This cover shuts the rear of a 40 mm air cylinder whose rear face also bolts flat against a machine. Distances are from the cover's outer shoulder, which rests on a 41 x 1.75 mm bore circlip.

- The body's rear face is 5.55 mm outward; nothing may pass it. Inside the circlip's lugs is a 31.7 mm opening.
- The seat is 41 H7 and ends inward in a 30° cone, with 0.2 mm of end play.
- An air pocket opens in the seat's wall from 3.95 mm inward. A 38 x 1.5 mm O-ring must seal before it, also when the cover has moved inward by its play.
- A bumper 34 mm across strikes the inner face, at 4.95 mm, with 5.2 kN: 4.1 kN through the piston rod and 1.1 kN from the air that drives the piston back at 1 MPa.
- Proof pressure 1.5 MPa, −10 to 60 °C.
- 6,000 covers a year.

Two things compete for under 5 mm of thickness: the O-ring must lie ahead of the air pocket, and enough metal must stay behind it to carry the blow. The groove runs from 1.5 to 3.5 mm, so with 0.2 mm of play it still ends 0.25 mm short of the pocket. The 1.5 mm lip left at the circlip sees 5,200 / (π × 38.6 × 1.5) = 29 MPa in shear, and an estimated 109 MPa of tension from bending, to be tested.

A plain round part suits turning, in two chuckings from 6061-T6 bar. It doesn't rub on anything, so a thin chromate finish is enough.

The groove leaves the 1.5 mm cord 1.2 mm of height in the seat, a 20% squeeze. The inner edge follows the seat's 30° cone, and a 28 mm nose, 1.75 mm high, sits inside the circlip and well short of the mounting face.

CAD program (CadQuery, mm):

```python
"""Head cover."""

import math
import cadquery as cq

EDGE = 0.5
COVER_RING = (1.75, 44.5, 1.85, 5.9, 4.1, 2.5, 7.1)
HEAD_SEAT = 41
SEAT_PLAY, SEAT_LAND, SEAT_ANGLE = 0.08, 3.8, 30
COVER_BACK = SEAT_LAND + COVER_RING[0]  # from the body's end to the face that bears on the circlip
COVER_NOSE_D = 28
GASKET_DEPTH = 1.2
GASKET_GROOVE = 2
GASKET_LIP = 1.5  # between the groove and the circlip; it carries the pressure and the piston's blow
HEAD_FLANGE, HEAD_FACE, HEAD_NOSE = 4, 10.5, 1.75


def tan(degrees):
    return math.tan(math.radians(degrees))


def half_section(points):
    """A closed outline through (radius, height) points, ready to revolve about Z."""
    return cq.Workplane("XZ").polyline(points).close()


def cover_outline(seat, flange, face, nose):
    """A cover's (radius, height) from its nose to its inner face; z = 0 bears on the circlip."""
    r, root, tip = (seat - SEAT_PLAY) / 2, seat / 2 - GASKET_DEPTH, COVER_NOSE_D / 2
    groove, inner = GASKET_LIP, face - COVER_BACK
    return [(0, -nose), (tip - EDGE, -nose), (tip, EDGE - nose), (tip, 0), (r, 0), (r, groove), (root, groove), (root, groove + GASKET_GROOVE), (r, groove + GASKET_GROOVE),
            (r, flange), (r - (inner - flange) * tan(SEAT_ANGLE), inner), (0, inner)]


cover = half_section(cover_outline(HEAD_SEAT, HEAD_FLANGE, HEAD_FACE, HEAD_NOSE)).revolve(360, (0, 0), (0, 1))

result = cover
```
